This housing holds the upright spindle of an indexing table. It stands on a 10 mm steel plate with a 92 mm bore and four M8 threads on a 118 mm circle; heights count from the plate's top. Two taper roller bearings, 45 x 75 x 20, are mounted back to back, with the backs of their cups at 14 and 90 mm, and a 55 x 75 x 8 shaft seal sits from 113 to 121 mm. The table and its load weigh 80 kg, and a person leaning on the edge adds 300 N m of tilt. Screw heads on the plate stand 73 mm from the axis, a fixed shelf with a 96 mm hole surrounds the housing at 70 to 82 mm, and the turning hub begins at 128 mm. 200 a year.

Tilt decides this part: 300 N m over cups 76 mm apart is at most 4 kN a bearing, and the seats must stay in line. It is turned from C45 hollow bar, which leaves little to bore out.

A shoulder of 66 mm bore between the two 75 mm seats takes the back of each cup, so a nut on the spindle can preload the pair. The shoulder also means that neither seat can be bored through from the other end; each is bored from its own. What keeps them in line is the second chucking: it grips the 92 mm body, turned together with the upper seat, in soft jaws bored in place, and the lower seat must then run true to the upper within 0.02 mm. The upper seat runs on to the top at 122 mm and takes the seal as well.

Outside, the body is 92 mm, which leaves 8.5 mm of wall round the cups and 2 mm to the shelf. A 9 mm long pilot of the same diameter centres it in the plate. The flange, 140 mm across and 14 thick, stays inside the screw heads and has four 9 mm holes.

CAD program (build123d, mm):

```python
"""Bearing housing. Two taper roller cups sit on its inner shoulder, the lip seal above them; z = 0 is the flange's underside."""

import math
from build123d import *

UP = (0, 0, 1)
CLEAR = {3: 3.4, 4: 4.5, 5: 5.5, 6: 6.6, 8: 9, 10: 11, 12: 13.5}  # ISO 273, medium
LEAD_IN = 0.5
TIGHT = 0.03  # interference of a pressed seat
FIT = 0.04  # clearance of a pilot or a keyed seat, taken off the shaft


def cos(angle):
    return math.cos(math.radians(angle))


def sin(angle):
    return math.sin(math.radians(angle))


def polar(radius, angles):
    return [(radius * cos(a), radius * sin(a)) for a in angles]


DECK = 590
DRIVE_T = 10
DRIVE_TOP = DECK + DRIVE_T
HOUSING_D, HOUSING_FLANGE, HOUSING_FLANGE_T, HOUSING_ZS = 92, 140, 14, (591, 722)
HOUSING_BOLTS = polar(59, (45, 135, 225, 315))
BEARING_D = 75
BEARING_ZS = (614, 690)


def pins(points, way, d, length, mode=Mode.ADD):
    """Cylinders that start at the points and run along the way."""
    with Locations(*(Plane(p, z_dir=way) for p in points)):
        Cylinder(d / 2, length, align=(Align.CENTER, Align.CENTER, Align.MIN), mode=mode)


def holes(points, way, d, depth):
    pins(points, way, d, depth, Mode.SUBTRACT)


def level(points, z):
    return [(x, y, z) for x, y in points]


def half_section(outline, lead_in=LEAD_IN, sharp=()):
    """The sketch of a round piece from its (diameter, z) corners, anticlockwise, with a chamfer on each outer edge."""
    points = [Vector(d / 2, z) for d, z in outline]
    edges = [p for a, p, b in zip(points[-1:] + points, points, points[1:] + points[:1])
             if p.X and (p - a).normalized().cross((b - p).normalized()).Z > 0.9 and min((p - a).length, (b - p).length) > 1.5 * lead_in and (2 * p.X, p.Y) not in sharp]
    with BuildSketch(Plane.XZ) as section:
        Polygon(*points, align=None)
        if lead_in:
            chamfer([v for v in section.vertices() if any((Vector(v) - p).length < 1e-6 for p in edges)], lead_in)
    return section.sketch


foot, top, low, high = (z - DRIVE_TOP for z in (*HOUSING_ZS, *BEARING_ZS))
seat, waist = BEARING_D - TIGHT, BEARING_D - 9
with BuildPart() as housing:
    revolve(half_section([(seat, foot), (HOUSING_D - FIT, foot), (HOUSING_D - FIT, 0), (HOUSING_FLANGE, 0), (HOUSING_FLANGE, HOUSING_FLANGE_T), (HOUSING_D, HOUSING_FLANGE_T),
                          (HOUSING_D, top), (seat, top), (seat, high), (waist, high), (waist, low), (seat, low)], lead_in=1), Axis.Z)
    holes(level(HOUSING_BOLTS, 0), UP, CLEAR[8], HOUSING_FLANGE_T)

result = housing.part
```
